Housing that runs on a hardened stainless rail and carries one tower of a positioner; 120 a year, 15 to 35 °C. Datum: rail's underside and centre, x along travel.
- Rail 42 wide, top z 9.5.
- Two steel ball units 42 x 6.8 x 5, centred z 6.3, backs at y ±28, M2 threads (±15, ±23.8), preloaded sideways.
- Drive along y -17.3: 4.4 wide, x -23.5 to 18, seat z 14. M2 screw at x 15; M4 x 0.5 spring screw (30 N) at x -21. It lifts the housing with 68 N.
- Sensor board 9 wide, y -12 to 15.5, centre x -6.35, seat z 12.1, M1.6 screws at y -9.5 and 7.5, head facing the rail.
- Two 1.8 cables leave at +y under a 16 x 5 clamp, M1.6 screws (±3.5, 27).
- Tower seat z 16: M4 on 20 x 45, 2 mm dowels (-13.5, -11), (13.5, 11).
- Length below 59.

The ball preload has to survive the temperature range, so the housing must grow as the rail does. Aluminium would open by 56 x 13e-6 x 10 = 7 microns between the units' backs for 10 K. I mill it from 420 stainless and passivate it.

The front unit bears on a wall at y -28. The rear one has 0.1 behind it and two M2 set screws at z 6.3 to push it in. The tunnel clears the rail by 0.6 at the sides and top.

The drive's foot sits in a pocket 4.46 wide, which locates it. The lever's bay is 5 wide, so the lever floats. The 2 mm roof gives the spring screw four turns of thread for its 30 N.

Board, leads and cables lie in pockets open at the top, with a window for the head. The dowel holes are 2.3 deep and end on a step from a 1.7 pilot hole, so no pin can drop onto the rail.

CAD program (build123d, mm):

```python
"""Carriage. Of a steel that grows with heat as the rail does, so that the balls keep their preload."""

from build123d import *

SEATS = {1.6: (2, 3.4, 1.7), 2: (2.2, 4.2, 2.2), 4: (4.5, 8, 3.5)}  # by thread: clearance hole, counterbore, its depth
SINK_D = 4.6
CLAMP_DEEP = 3.5
CORNER_R = 2.2
PIN_D = 2
PIN_PILOT = 1.7  # a pin with nothing under it stands on the step from this pilot hole
DOWEL_IN = 2.3
RAIL_L = 542
RAIL_W = 42
RAIL_H = 9.5
TRACK_Z = 6.3
BAND_DEEP = 0.4
RAIL_SCALE = (RAIL_L - 1, 11, 0.3)
CAR_L = 53
CAR_W = 60
CAR_Z = 3.5
CAR_TOP = 16
TUNNEL_W, TUNNEL_TOP = RAIL_W + 1.2, RAIL_H + 0.6
CAR_GRID = (20, 45, 2, 2)  # M4, as on a wide miniature block size 15
CAR_DOWELS = [(-13.5, -11), (13.5, 11)]
SPARE_X, SPARE_Z = 21, 13  # M2 threads for accessories
UNIT_L = 42
UNIT_H = 5
UNIT_Y = 23.8
UNIT_BACK = 28
UNIT_PITCH = 30
UNIT_TOP = TRACK_Z + UNIT_H / 2
UNIT_GRID = (UNIT_PITCH, 2 * UNIT_Y, 2, 2)
UNIT_BAY = (-UNIT_L / 2 - CORNER_R, -UNIT_BACK, UNIT_L / 2 + CORNER_R, UNIT_BACK + 0.1)
LANE_Y = -17.3  # the friction tip's lane on the rail
LONG_BAR = 80
BAR_W = 3.9
GUIDE_W = 17
CROSS_SCALE = (3.5, LONG_BAR, 0.2)
DRIVE_H = 4.5
FRAME_T = 4.4
DRIVE_SCREW_X = 15
HEEL_X = 18
TOE_X = 13
X_CUP = -21
PRELOAD_D = 4
X_DRIVE_L = 25
DRIVE_BAY_R = 1.6
FOOT_PLAY = 0.03
LEVER_PLAY = 0.3
BOARD_W = 9
BOARD_TAIL = -12
BOARD_NOSE = 15.5
BOARD_HOLES, BOARD_LAND, BOARD_PLAY, FAN_L = (-9.5, 7.5), 2.7, 0.2, 4
SENSOR_X, SENSOR_H, SENSOR_GAP = GUIDE_W / 2 - BAR_W + CROSS_SCALE[0] / 2, 0.9, 1.8  # board's offset from the centre, its head's height, the head's gap to the scale on the rail
X_BOARD_Z = RAIL_H - BAND_DEEP + RAIL_SCALE[2] + SENSOR_GAP + SENSOR_H
GROOVE_W = 2
GROOVE_DEEP = 1.5
CLAMP_L = 16
CLAMP_W = 5
CLAMP_GRID = (7, 1, 2, 1)
X_CLAMP_Y = 27
X_LEAD_BAY = (2, LANE_Y, 8.5, -5)
UP = (Align.CENTER, Align.CENTER, Align.MIN)


def grid(*pattern):
    return [(p.position.X, p.position.Y) for p in GridLocations(*pattern).local_locations]


def seat(d):
    hole, bore, deep = SEATS[d]
    return hole / 2, bore / 2, deep


def sensor_bays(hand, clamp_y, leads):
    """Pockets (x0, y0, x1, y1) for an axis's board and cables, each with its depth beyond the board's seat."""
    x0, x1, clamp = -SENSOR_X - BOARD_W / 2 - BOARD_PLAY, -SENSOR_X + BOARD_W / 2 + BOARD_PLAY, CLAMP_L / 2 + BOARD_PLAY
    bays = {"board's bed": ((x0, BOARD_TAIL - 1, x1, BOARD_NOSE + FAN_L), 0),
            "head's window": ((x0, BOARD_HOLES[0] + BOARD_LAND, x1, BOARD_HOLES[1] - BOARD_LAND), SENSOR_H + SENSOR_GAP),
            "solder bay": ((x0, BOARD_HOLES[1] + BOARD_LAND, x1, BOARD_NOSE + FAN_L), GROOVE_DEEP),
            "leads' bay": leads,
            "clamp's seat": ((-clamp, clamp_y - CLAMP_W / 2 - BOARD_PLAY, clamp, clamp_y + CLAMP_W + CORNER_R), 0)}
    return {title: (handed(bay, hand), deep) for title, (bay, deep) in bays.items()}


def grooves(hand, clamp_y, lead_bay):
    """The ends of the sensor cable's groove, and of the drive cable's."""
    return [[(hand * x, y - GROOVE_W), (hand * x, clamp_y + CLAMP_W + GROOVE_W)] for x, y in ((-SENSOR_X, BOARD_NOSE + FAN_L), (SENSOR_X, lead_bay[3]))]


def sensor_screws(hand, clamp_y):
    return [(-hand * SENSOR_X, y) for y in BOARD_HOLES] + [(x, clamp_y) for x, _ in grid(*CLAMP_GRID)]


def handed(bay, hand):
    return hand * bay[0], bay[1], hand * bay[2], bay[3]


def pocket(bay, z0, z1, radius=CORNER_R):
    x0, y0, x1, y1 = bay
    with BuildPart(mode=Mode.PRIVATE) as room:
        with BuildSketch(Plane.XY.offset(z0)), Locations(((x0 + x1) / 2, (y0 + y1) / 2)):
            RectangleRounded(abs(x1 - x0), y1 - y0, radius)
        extrude(amount=z1 - z0)
    return room.part


X_DRIVE_BAYS = {"lever's bay": (-X_DRIVE_L, LANE_Y - FRAME_T / 2 - LEVER_PLAY, TOE_X, LANE_Y + FRAME_T / 2 + LEVER_PLAY),
                "foot's seat": (TOE_X - 3, LANE_Y - FRAME_T / 2 - FOOT_PLAY, HEEL_X + 2, LANE_Y + FRAME_T / 2 + FOOT_PLAY)}
X_BAYS = sensor_bays(1, X_CLAMP_Y, (X_LEAD_BAY, GROOVE_DEEP))

with BuildPart() as carriage:
    with Locations((0, 0, CAR_Z)):
        Box(CAR_L, CAR_W, CAR_TOP - CAR_Z, align=UP)
    Box(CAR_L, TUNNEL_W, TUNNEL_TOP, align=UP, mode=Mode.SUBTRACT)
    # Bays for ball units, drive, board and cables
    add(pocket(UNIT_BAY, 0, UNIT_TOP), mode=Mode.SUBTRACT)
    for bay in X_DRIVE_BAYS.values():
        add(pocket(bay, 0, RAIL_H + DRIVE_H, DRIVE_BAY_R), mode=Mode.SUBTRACT)
    for bay, deep in X_BAYS.values():
        add(pocket(bay, X_BOARD_Z - deep, CAR_TOP), mode=Mode.SUBTRACT)
    with BuildSketch(Plane.XY.offset(X_BOARD_Z - GROOVE_DEEP)):
        for ends in grooves(1, X_CLAMP_Y, X_LEAD_BAY):
            SlotArc(Edge.make_line(*ends), GROOVE_W)
    extrude(amount=CAR_TOP, mode=Mode.SUBTRACT)
    with Locations((0, 0, CAR_TOP)), GridLocations(*UNIT_GRID):
        CounterBoreHole(*seat(2))
    with Locations(Plane.XZ.offset(-CAR_W / 2)), Locations((0, TRACK_Z)), GridLocations(UNIT_PITCH, 1, 2, 1):
        Hole(2 / 2, CLAMP_DEEP)
    with GridLocations(*CAR_GRID):
        Hole(4 / 2)
    with Locations((0, 0, CAR_TOP)), Locations(CAR_DOWELS):
        CounterBoreHole(PIN_PILOT / 2, PIN_D / 2, DOWEL_IN)
    with Locations((DRIVE_SCREW_X, LANE_Y, CAR_TOP)):
        CounterSinkHole(SEATS[2][0] / 2, SINK_D / 2, counter_sink_angle=90)
    with Locations((X_CUP, LANE_Y)):
        Hole(PRELOAD_D / 2)
    with Locations((SPARE_X, 0), (-SPARE_X, 0)):
        Hole(2 / 2)
    with Locations(sensor_screws(1, X_CLAMP_Y)):
        Hole(1.6 / 2)
    with PolarLocations(CAR_L / 2, 2), Locations(Plane.YZ), Locations((0, SPARE_Z)):
        Hole(2 / 2, CLAMP_DEEP)

result = carriage.part
```
